Copper bars 100 mm wide are bolted together in laps at least 70 mm long, with two M12 bolts side by side, 50 mm apart across the bar, through 13.5 mm holes. At these joints no spanner reaches the far side, so one piece there must receive both bolts and spread their pressure over the soft copper. Each bolt is tightened to about 20 kN. The next phase's bar is only 30 mm away, and that gap must not shrink. The joints are indoors and run warm; 440 pieces are needed a year.

A loose nut would turn out of reach, and a thread in copper would strip with repeated use. One tapped bar for both bolts solves both: each bolt stops the bar from turning about the other.

The plate is S235 flat bar 30 x 12, sawn 80 mm long, tapped M12 twice at 50 mm centres and zinc plated. At 440 a year, sawing stock bar wastes almost nothing and needs no profile cutting.

It leaves 15 mm from each hole's centre to the edges. At 80 mm it stays 10 mm inside the bar on both sides, so the 30 mm gap between phases is untouched. The 12 mm thickness gives a full bolt diameter of thread.

Less the bars' holes, 2114 mm² bears on the copper: 40,000 / 2114 = 19 MPa.

CAD program (CadQuery, mm):

```python
"""Pad plate."""

import cadquery as cq

LAP = 50
NUT_PLATE_T = 12
NUT_PLATE_EDGE = 15

across = LAP
along = 0

result = (
    cq.Workplane("XY")
    .rect(across + 2 * NUT_PLATE_EDGE, along + 2 * NUT_PLATE_EDGE)
    .extrude(NUT_PLATE_T)
    .pushPoints([(-across / 2, 0), (across / 2, 0)])
    .circle(12 / 2)
    .cutThruAll()
)
```
